A toy robot's upright body has to be joined rigidly to the flat deck of its cart. This part is the only link between them, and pupils fit it with a screwdriver.

Datum: the line where two planes meet. One is vertical, on the rear seats of the body; the other is horizontal, on the seats under the deck.

- Body screws, ST2.2: 18.5 mm above the line at 7.5 mm either side of the middle, and 11 mm above it in the middle.
- Deck screws, ST2.2, driven from below: 6.55 mm behind the line at 7.5 mm either side, and 19.05 mm behind it in the middle.
- The deck's front edge stands 1.55 mm behind the vertical plane, between 4.5 and 6.5 mm up.
- Load: 15 N forward on the body, 63.5 mm above the line, without a lasting bend.
- Used indoors and handled often.
- Quantity: 50,000 a year.

The brief leaves only 1.55 mm between the body's seats and the deck's edge, and the whole push on the body passes through that gap. Plastic that thin would fold, so this is steel: DC01 sheet, 1.5 mm, pierced, bent and cut off in a progressive die, then nickel plated.

With the deck holes at the brief's 6.55 and 19.05 mm, the sheet would have only 0.05 mm to spare at the deck's edge. It may come 0.1 mm over its gauge and the nickel adds about 0.02 mm, so the leg could foul the deck by 0.07 mm. The three deck holes therefore lie 0.3 mm further back, at 6.85 and 19.35 mm behind the line. The deck itself stays the same, but sits 0.3 mm further back than in the brief, which nothing else prevents. Its edge is then 1.85 mm behind the vertical plane and 0.35 mm is to spare, or 0.23 mm with the thickest sheet and its nickel.

The worst section is in the horizontal leg at the two front deck screws. The moment is 15 N x 64.25 mm = 964 N mm. A width of 22 mm less two 2.3 mm holes leaves 6.5 mm³, hence 148 MPa, where mild sheet yields at about 200 MPa.

Both legs are 23.5 mm long, which reaches the farthest screws with 3.5 mm or more from hole centre to edge. The inside bend radius is 1 mm. The holes clear a 2.2 mm screw, so the threads bite only in the plastic behind. The free corners are rounded to 1 mm for the pupils' fingers.

The part in CadQuery (millimetres):

```python
"""Body angle. Joins the body plate's back to the deck's underside

y points back and z up. The horizontal leg's underside is z = 0, so the brief's line lies at y = 0, z = 1.5.
The screw places in ANGLE_PLATE_SCREWS and ANGLE_DECK_SCREWS count from the robot's crank shaft instead,
17.95 ahead of that line and 7 above it.
"""

import cadquery as cq

SHEET_HOLE = 2.3  # clears a screw
PLATE_BOSS_H = 3.5
DECK_BOSS_H = 4.5
CASE_D = 22.5
PLATE_T = 2.5
PLATE_BOTTOM = -1
SEAT_H = 0.7
PLATE_FRONT = CASE_D / 2 + SEAT_H
PLATE_BACK = PLATE_FRONT + PLATE_T
SHEET_CORNER = 1
DECK_T = 2
DECK_FRONT = 19.8  # 0.3 behind the brief's place, so that the thickest sheet clears the deck's edge
DECK_TOP = PLATE_BOTTOM + 0.5
DECK_UNDER = DECK_TOP - DECK_T
ANGLE_W, ANGLE_T, ANGLE_BEND, ANGLE_LEG = 22, 1.5, 1, 23.5
ANGLE_BACK, UNDER_BOSSES = PLATE_BACK + PLATE_BOSS_H, DECK_UNDER - DECK_BOSS_H
ANGLE_PLATE_SCREWS = [(-7.5, PLATE_BOTTOM + 12.5), (7.5, PLATE_BOTTOM + 12.5), (0, PLATE_BOTTOM + 5)]  # x and z
ANGLE_DECK_SCREWS = [(-7.5, DECK_FRONT + 5), (7.5, DECK_FRONT + 5), (0, DECK_FRONT + 17.5)]  # x and y
ANGLE_DECK_HOLES = [(x, y - ANGLE_BACK) for x, y in ANGLE_DECK_SCREWS]
ANGLE_PLATE_HOLES = [(x, z - UNDER_BOSSES + ANGLE_T) for x, z in ANGLE_PLATE_SCREWS]

outer = ANGLE_BEND + ANGLE_T
section = [
    (0, 0),
    (ANGLE_LEG, 0),
    (ANGLE_LEG, ANGLE_T),
    (ANGLE_T, ANGLE_T),
    (ANGLE_T, ANGLE_LEG),
    (0, ANGLE_LEG),
]
angle = (
    cq.Workplane("YZ", origin=(-ANGLE_W / 2, 0, 0))
    .polyline(section)
    .close()
    .extrude(ANGLE_W)
    .edges(cq.selectors.NearestToPointSelector((0, 0, 0)))
    .fillet(outer)
    .edges(cq.selectors.NearestToPointSelector((0, ANGLE_T, ANGLE_T)))
    .fillet(ANGLE_BEND)
    .edges("(|Y and >Z) or (|Z and >Y)")
    .fillet(SHEET_CORNER)
)
deck_holes = cq.Workplane("XY").pushPoints(ANGLE_DECK_HOLES).circle(SHEET_HOLE / 2).extrude(ANGLE_T)
plate_holes = (
    cq.Workplane("XZ").pushPoints(ANGLE_PLATE_HOLES).circle(SHEET_HOLE / 2).extrude(ANGLE_T, both=True)
)

result = angle.cut(deck_holes).cut(plate_holes)
```
